- Job: a dark grille that decorates the left shoulder slope of a toy robot's chest. No air passes.
- Datum: on the chest's middle plane, level with the hip axis but 7 mm behind it, in the seam between the chest's front and back shells; x to the robot's left, y up, z forward.
- It lies on the chest shell. The surface there follows (x/85)^2.6 + (z/h)^2.6 = 1, with h = 29.3 mm at y = 84 and 21 mm at y = 95.
- The shell is ABS, 1.8 mm thick, and has two 2.5 mm holes parallel to z, at (33, 91.5) and (36, 87.5).
- Neighbours: a collar strip ends at about x = 27, and a breast plate rises below y = 83. Stay within x 27 to 44 and y 83 to 97.
- Load: picking fingernails; it must not come off or rattle.
- Indoor use; 100,000 a year.

The vent only has to look right and stay on, so it is a small ABS moulding cemented to the shell. ABS bonds well with solvent cement.

Its underside copies the chest surface with a 0.04 mm gap for the cement, and its top is the same surface raised by 2.6 mm. The thickness is therefore even, and the vent follows the slope instead of bridging it.

In plan it is a trapezium, 13 mm wide at the bottom and 8.5 mm at the top, clear of collar and breast plate. Three grooves, 7 × 1 mm and 0.8 deep, suggest louvres and leave 1.8 mm beneath them along z, which is a wall of about 1.4 mm square to the slope.

Two 2.4 mm pegs enter the 2.5 mm holes. Two are needed, since one would let the vent turn while the cement sets. They reach 3 mm below the surface, right through the wall, and run parallel to z, as the holes do, so the piece goes straight on and also leaves its mould that way.

CAD program (build123d, mm):

```python
"""Vent left."""

import math
from bisect import bisect
from functools import cache
from itertools import accumulate, combinations
from build123d import *

DRAFT = 1.5  # outer faces
FLATTEST = 5  # armour facets meet at this angle or more
TALL = 60  # clears the deepest shell


def sin(degrees):
    return math.sin(math.radians(degrees))


def cos(degrees):
    return math.cos(math.radians(degrees))


def tan(degrees):
    return math.tan(math.radians(degrees))


def dot(a, b):
    return a[0] * b[0] + a[1] * b[1] + a[2] * b[2]


def cross(a, b):
    return a[1] * b[2] - a[2] * b[1], a[2] * b[0] - a[0] * b[2], a[0] * b[1] - a[1] * b[0]


def minus(a, b):
    return tuple(p - q for p, q in zip(a, b))


def flipped(points):
    return [(-p[0], *p[1:]) for p in reversed(points)]


def both(points):
    """The points and their mirror images across X = 0, in order round an outline."""
    return list(points) + [p for p in flipped(points) if p[0]]


def oblong(x0, x1, y0, y1):
    return [(x0, y0), (x1, y0), (x1, y1), (x0, y1)]


def beside(path, by, closed):
    """The line that runs by to the right of path, with mitred corners."""
    count, line = len(path), []
    for k, p in enumerate(path):
        legs = [(path[j % count], path[(j + 1) % count]) for j in (k - 1, k) if closed or 0 <= j < count - 1]
        normals = [((b[1] - a[1]) / math.dist(a, b), (a[0] - b[0]) / math.dist(a, b)) for a, b in legs]
        (ux, uy), (vx, vy) = normals[0], normals[-1]
        reach = by / (1 + ux * vx + uy * vy)
        line.append((p[0] + (ux + vx) * reach, p[1] + (uy + vy) * reach))
    return line


def grown(outline, by):
    area = sum(a[0] * b[1] - a[1] * b[0] for a, b in zip(outline, outline[1:] + outline[:1]))
    return beside(outline if area > 0 else outline[::-1], by, True)


def solid_of(polygons):
    solid = Solid(Shell([Face(Wire.make_polygon(p)) for p in polygons]))
    return solid.fix()


def pad(outline, start, end, draft=0.0):
    """The outline extruded from Z = start to Z = end; draft narrows it on the way, and a negative one widens it."""
    near = [(*p, start) for p in grown(outline, 0)]
    far = [(*p, end) for p in grown(outline, -abs(end - start) * tan(draft))]
    return solid_of([near, far, *([near[k - 1], near[k], far[k], far[k - 1]] for k in range(len(near)))])


def turned(profile, at=(0, 0)):
    """The profile (radius, Z) revolved about the upright through at."""
    return Pos(*at) * Solid.revolve(Face(Wire.make_polygon([(r, 0, z) for r, z in profile])), 360, Axis.Z)


def peg(at, d, start, end, draft=0.0):
    """A round pin of diameter d at Z = start, drafted like a pad."""
    return turned([(0, start), (d / 2, start), (d / 2 - abs(end - start) * tan(draft), end), (0, end)], at)


def facet_planes(corners, draft):
    """The planes of the armour that is stretched over these corners, with a drafted skirt down to the seam."""
    found, lean = [], sin(draft)
    for a, b, c in combinations(corners, 3):
        n = cross(minus(b, a), minus(c, a))
        if (size := math.hypot(*n)) > 1 and abs(n[2]) > lean * size:
            found.append((size, tuple(v / math.copysign(size, n[2]) for v in n), a))
    for a, b in combinations(corners, 2):
        dx, dy, dz = minus(b, a)
        if (run := math.hypot(dx, dy)) > abs(dz) / 4:
            for way in (1, -1):
                angle = math.atan2(dy, dx) + way * math.acos(-tan(draft) * dz / run)
                found.append((run * 10, (cos(draft) * math.cos(angle), cos(draft) * math.sin(angle), lean), a))
    outer = [(size, n) for size, n, a in found if all(dot(n, p) < dot(n, a) + 1e-6 for p in corners)]
    even, normals = all((-x, y, z) in corners for x, y, z in corners), []
    for size, n in sorted(outer, reverse=True):
        if even and abs(n[0]) < sin(FLATTEST / 2):
            n = (0, n[1] / math.hypot(*n[1:]), n[2] / math.hypot(*n[1:]))
        if all(dot(n, m) < cos(FLATTEST) for m in normals):
            normals += [n, (-n[0], *n[1:])] if even and n[0] else [n]
    return [(n, max(dot(n, p) for p in corners)) for n in normals]


def faceted(corners, wall=0.0, blend=0.0, draft=DRAFT):
    """A faceted body over the corners (X, Y, Z), its edges rounded by blend. With wall: the room inside it."""
    blend = max(blend - wall, 0)
    planes = [(n, d - wall - blend) for n, d in facet_planes(corners, draft)] + [((0, 0, -1), 1 if wall or blend else 0)]
    polygons = []
    for n, d in planes:
        sheet = Plane(Vector(n) * d, z_dir=n)
        polygon = [tuple(sheet.from_local_coords(p)) for p in oblong(-400, 400, -400, 400)]
        for m, e in planes:
            if m is not n:
                gaps, kept = [dot(m, p) - e for p in polygon], []
                for k, p in enumerate(polygon):
                    if gaps[k - 1] * gaps[k] < 0:
                        kept.append(tuple(u + (v - u) * gaps[k - 1] / (gaps[k - 1] - gaps[k]) for u, v in zip(polygon[k - 1], p)))
                    if gaps[k] <= 0:
                        kept.append(p)
                polygon = [p for k, p in enumerate(kept) if math.dist(p, kept[k - 1]) > 1e-6]
        if len(polygon) > 2:
            polygons.append(polygon)
    solid = solid_of(polygons)
    return solid.offset_3d(None, blend).intersect(pad(oblong(-300, 300, -300, 300), -1 if wall else 0, 100)).solids()[0] if blend else solid


def arch(y, x0, x1, high, full, foot, slope):
    """The section at Y = y: x0 to x1 wide on the seam. full: 2 is an ellipse, 6 nearly square."""
    half, rise = (x1 - x0) / 2, high - foot
    lean = min(slope * rise, 0.6 * half)
    turns = [(k * math.pi / 400, math.sin(k * math.pi / 400) ** (2 / full) if 0 < k < 400 else 0) for k in range(401)]
    fine = [
        (x0 + half + (half - lean * r) * math.copysign(abs(math.cos(t)) ** (2 / full), math.cos(t)), y, foot + rise * r) for t, r in turns
    ]
    run = [0, *accumulate(math.dist(a, b) for a, b in zip(fine, fine[1:]))]
    spots = [(bisect(run, s := run[-1] * k / 12) - 1, s) for k in range(1, 12)]
    points = [
        fine[0], *(tuple(u + (v - u) * (s - run[i]) / (run[i + 1] - run[i]) for u, v in zip(fine[i], fine[i + 1])) for i, s in spots),
        fine[-1],
    ]
    ways = [Vector(-lean, 0, way * rise).normalized() * (run[-1] / 12) for way in (1, -1)]
    curve = Edge.make_spline([Vector(p) for p in points], ways, parameters=list(range(13)), scale=False)
    return Wire([curve, Edge.make_line(fine[-1], fine[0])])


def swelling(rows, wall=0.0, crown=0, sections=12):
    """A smooth body lofted through rows (Y, X from, X to, height, fullness), its last crown millimetres domed. With wall: the room inside it."""
    if wall:
        near = [(rows[max(k - 1, 0)], rows[min(k + 1, len(rows) - 1)]) for k in range(len(rows))]
        rows = [
            (r[0], *(r[i] + way * wall * math.hypot(1, (b[i] - a[i]) / (b[0] - a[0])) for i, way in ((1, 1), (2, -1), (3, -1))), r[4])
            for r, (a, b) in zip(rows, near)
        ]
        rows = [(rows[0][0] + wall, *rows[0][1:]), *rows[1:-1], (rows[-1][0] - wall, *rows[-1][1:])]
    if crown:
        y, x0, x1, high, full = rows[-1]
        shares = (1, 0.99, 0.97, 0.93, 0.87, 0.8, 0.7, 0.6, 0.5, 0.4, 0.3, 0.2, 0.1)
        rows = rows[:-1] + [
            (y - (crown - wall) * (1 - math.sqrt(1 - f * f)), (x0 + x1 - (x1 - x0) * f) / 2, (x0 + x1 + (x1 - x0) * f) / 2, high * f, full)
            for f in shares
        ]
    steps = [math.hypot(b[0] - a[0], max(abs(v - u) for u, v in zip(a[1:4], b[1:4]))) for a, b in zip(rows, rows[1:])]
    rates = [[(v - u) / h for u, v in zip(a, b)] for a, b, h in zip(rows, rows[1:], steps)]
    slopes = [rates[0], *([2 * p * q / (p + q) if p * q > 0 else 0 for p, q in zip(a, b)] for a, b in zip(rates, rates[1:])), rates[-1]]
    count, even = 18 if crown else sections, []
    for i in range(count):
        s, k = i * sum(steps) / (count - 1), 0
        while k < len(steps) - 1 and s > steps[k]:
            s, k = s - steps[k], k + 1
        t, h = s / steps[k], steps[k]
        even.append(
            [
                (1 + 2 * t) * (1 - t) ** 2 * a + t * (1 - t) ** 2 * h * p + t * t * (3 - 2 * t) * b + t * t * (t - 1) * h * q
                for a, b, p, q in zip(rows[k], rows[k + 1], slopes[k], slopes[k + 1])
            ]
        )
    near = [(even[max(k - 1, 0)], even[min(k + 1, count - 1)]) for k in range(count)]
    steep = [min(math.hypot(1, max(abs(b[1] - a[1]), abs(b[2] - a[2])) / (b[0] - a[0])), 4) for a, b in near]
    return Solid.make_loft([arch(*r, -1 if wall else 0, tan(DRAFT) * s) for r, s in zip(even, steep)])


def within(body, outline, wall=0.0, draft=DRAFT):
    """The part of a body inside a drafted outline."""
    return body.intersect(pad(grown(outline, -wall), -1 if wall else 0, TALL, draft)).solids()[0]


def even_rows(*rows):
    """Rows for a body that is symmetric about X = 0, from (Y, half width, height, fullness)."""
    return [(y, -half, half, high, full) for y, half, high, full in rows]


def cut(*tools):
    add(list(tools), mode=Mode.SUBTRACT)


def column(shape, start=-5):
    """An outline, or a circle (X, Y, diameter), extruded through a half shell."""
    return pad(shape, start, TALL) if isinstance(shape, list) else peg(shape[:2], shape[2], start, TALL)


def engrave(surface, depth, *shapes):
    """Sinks panels and lines into the surface."""
    cut(*(max(column(shape).cut(Pos(Z=-depth) * surface).solids(), key=lambda s: s.bounding_box().max.Z) for shape in shapes))


CHEST_RIM = [(37.5, 26), (45, 35.5), (50, 50), (52, 72), (49.5, 99), (43, 101.5), (20, 104)]
BELLY_EDGE = [(13, 18), *CHEST_RIM[:2]]
CHEST_ROWS = even_rows(
    (14, 35, 31.5, 2.3), (26, 40.5, 35, 2.1), (35, 46.5, 37.7, 2), (45, 51, 40.7, 2.1), (55, 53, 43, 2.4), (65, 54, 45, 2.7),
    (80, 54, 44, 2.7), (108, 52.5, 36, 2.7),
)
SLOPE_ROWS = even_rows(
    (8, 85, 56, 2.6), (44, 85, 54, 2.6), (62, 85, 44.5, 2.6), (72, 85, 37.5, 2.6), (84, 85, 29.3, 2.6), (95, 85, 21, 2.6),
    (101, 85, 13, 2.6), (106, 85, 4, 2.6),
)
BREAST = both([(14.5, 68, 46.5), (15.5, 64.5, 44.5), (17.5, 63.5, 40), (20, 73.5, 42), (41, 83, 27.5), (43, 81, 25), (20, 87, 26)])
VENT_PEGS = [(33, 91.5), (36, 87.5)]
TRIM_PEG = 2.4


@cache
def chest_body(wall=0.0):
    swell = swelling(CHEST_ROWS, wall, sections=16).intersect(swelling(SLOPE_ROWS, wall, sections=24)).solids()[0]
    return within(swell, both(BELLY_EDGE[:1] + CHEST_RIM), wall)


VENT, VENT_HIGH = [(28, 84.5), (41, 84.5), (38.5, 94.5), (30, 94.5)], 2.6
GLUE_LINE = 0.04


def trim(skin, pegs):
    """A trim that lies on the chest, with pegs through the shell. What lies below Z = 11 is cut off; the vent lies wholly above that."""
    with BuildPart() as piece:
        add(skin)
        chest = Pos(Z=GLUE_LINE) * chest_body()
        cut(chest, faceted(BREAST, -GLUE_LINE), pad(oblong(0, 60, 30, 110), -1, 11))
        add([s for p in pegs for s in (Pos(Z=0.5) * chest).intersect(column((*p, TRIM_PEG))).solids()[0].cut(Pos(Z=-3) * chest).solids()])
    return piece.part


@cache
def vent_skin():
    with BuildPart() as skin:
        top = Pos(Z=VENT_HIGH) * swelling(SLOPE_ROWS, sections=24)
        add(top.intersect(column(VENT, 0)))
        engrave(top, 0.8, *(oblong(30.8, 37.8, y, y + 1) for y in (86.5, 89.2, 91.9)))
    return skin.part


@cache
def make_vent_left():
    return trim(vent_skin(), VENT_PEGS)


result = make_vent_left()
```
